- Job: covers one end of a robot's elbow shaft and keeps dust and fingers off it.
- Datum: the machined outer face of the arm's ear, Ø108.
- Shaft: its end stands 16 mm out of that face and has an M8 thread in the middle. It is Ø70 on one side of the arm and Ø60 on the other.
- On the Ø60 side a ring nut, Ø80 × 14 mm, lies on the face, and one flank of the ear is cut back to 46 mm from the shaft's middle.
- One shape must serve both sides, which makes 600 a year.
- It carries no load, but it is in plain view and people brush past it.
- The ear's painted rim should not be pressed or scratched.

Both shaft ends stand out equally far, so the cap can hang on the shaft and leave the ear alone. Its roof lies 15 mm above its rim. Screwed down on the shaft's end, it leaves a 1 mm gap to the ear. Where the ear's flank is cut back, the rim hangs free and leaves a narrow slit.

The larger side sets the room inside: Ø96, which clears the ring nut by 8 mm all round and by 2 mm on top. With a 5 mm wall the outside is Ø106.

One M8 screw in the middle holds it. A Ø36 boss, 8 mm high, hides the screw's head in a counterbore, and 5 mm of roof stays under the head.

I turn it from aluminium: hollowed first, then crowned. The outer edge is rounded with 6 mm and the boss with 3 mm, for the people who pass. Paint matches the arm.

CAD program (FreeCAD, mm):

```python
"""Elbow cap. z = 0 is its rim, 1 mm out from the ear's face, and z points away from the arm."""

import math

import FreeCAD as App
import Part
from FreeCAD import Vector

LEAD_IN = 0.8
CLEAR = {3: 3.4, 4: 4.5, 5: 5.5, 6: 6.6, 8: 9, 10: 11, 12: 13.5, 16: 17.5, 20: 22}
CAP_D = 106
CAP_H = 20
CAP_WALL = 5
CAP_BOSS_D = 36
CAP_BOSS_H = 8
CAP_SINK_D = 15


def half_section(profile, edge=LEAD_IN):
    """The face through (diameter, z) corners, with its outside corners chamfered; a third figure rounds that corner instead."""
    # The corners are square and run counter-clockwise, with x to the right and z up.
    corners = [Vector(p[0] / 2, 0, p[1]) for p in profile]
    around = list(zip(corners[-1:] + corners, corners, corners[1:] + corners[:1]))
    edges = []
    first = last = None
    for (a, b, c), p in zip(around, profile):
        back = (a - b).normalize()
        ahead = (c - b).normalize()
        if len(p) == 3:
            size = p[2]
        elif back.cross(ahead).y > 0:
            size = edge
        else:
            size = 0
        start = b + back * size
        end = b + ahead * size
        if last is None:
            first = start
        else:
            edges.append(Part.LineSegment(last, start).toShape())
        if len(p) == 3:
            middle = b + (back + ahead) * (size * (1 - math.sqrt(0.5)))
            edges.append(Part.Arc(start, middle, end).toShape())
        elif size:
            edges.append(Part.LineSegment(start, end).toShape())
        last = end
    edges.append(Part.LineSegment(last, first).toShape())
    return Part.Face(Part.Wire(edges))


room, roof, top = CAP_D - 2 * CAP_WALL, CAP_H - CAP_WALL, CAP_H + CAP_BOSS_H
cap = half_section([(room, 0), (CAP_D, 0), (CAP_D, CAP_H, 6), (CAP_BOSS_D, CAP_H, 2), (CAP_BOSS_D, top, 3), (CAP_SINK_D, top), (CAP_SINK_D, CAP_H), (CLEAR[8], CAP_H), (CLEAR[8], roof), (room, roof, 1.5)], 0.5).revolve(Vector(0, 0, 0), Vector(0, 0, 1), 360)

result = cap
Part.show(result)
```
